- Bearing for the tilt axis of a vacuum gripper: a frame swings 90° in about 4 s under a fixed post, many times a shift.
- Datum: the middle of the axis. One bush sits at each end of the post's boss.
- Boss: 146 mm long, 80 mm outside diameter, bore 32 H7 with 1 mm chamfers, filled with grease.
- Pin: hardened and ground, 25 mm nominal, 0.05 mm under size.
- The frame's two steel cheeks stand 160 mm apart, over the boss's ends. They may float 1 mm in all and must not rub on the boss.
- Load on each bush: 5 kN radial at worst, with light side thrust.
- The frame is lifted into place from below, cheeks astride the boss; no loose pieces should need holding then.
- 80 a year.

The gap to fill at each end is (160 − 146 − 1) / 2 = 6.5 mm. A flange of that thickness takes the side thrust and does away with loose washers. At 44 mm diameter it covers the boss's chamfered bore well.

Phosphor bronze suits slow, greased swings on a hard pin. With 30 mm in the boss plus the flange, less the bore's chamfers, the pressure is 5,000 / (25 × 35.5) = 5.6 MPa.

The body is 0.06 mm over the 32 mm seat for a press fit. Pressing closes the bore, so it is turned to 25.05 mm and ends near 25.00 mm, which leaves running clearance on the pin.

The flange's rim has a 1 mm chamfer that leads the cheek in as the frame comes up. Seat and bore are turned in one chucking, so they run true to each other.

CAD program (build123d, mm):

```python
"""Pivot bush. The flange stands on z = 0; the chamfer on its rim leads the cheek in.
z = 0 is the boss's end face, 73 mm from the middle of the axis; z points outward along the axis."""

from build123d import *

ON_BASE = (Align.CENTER, Align.CENTER, Align.MIN)
HANGING = (Align.CENTER, Align.CENTER, Align.MAX)
EDGE = 0.5
LEAD_IN = 1
PIVOT_D = 25
BUSH_D, BUSH_L, BUSH_FLANGE_D, BUSH_FLANGE_T, BUSH_PRESS = 32, 30, 44, 6.5, 0.06  # the flange takes the thrust
BUSH_BORE = PIVOT_D + 0.05  # closes to the pin's nominal size when pressed in

with BuildPart() as part:
    Cylinder(BUSH_FLANGE_D / 2, BUSH_FLANGE_T, align=ON_BASE)
    Cylinder((BUSH_D + BUSH_PRESS) / 2, BUSH_L, align=HANGING)
    chamfer(part.edges().sort_by(Axis.Z)[-1], LEAD_IN)
    chamfer(part.edges().sort_by(Axis.Z)[0], EDGE)
    Hole(BUSH_BORE / 2)
    chamfer(part.edges().filter_by(GeomType.CIRCLE).sort_by(SortBy.RADIUS)[:2], EDGE)

result = part.part
```
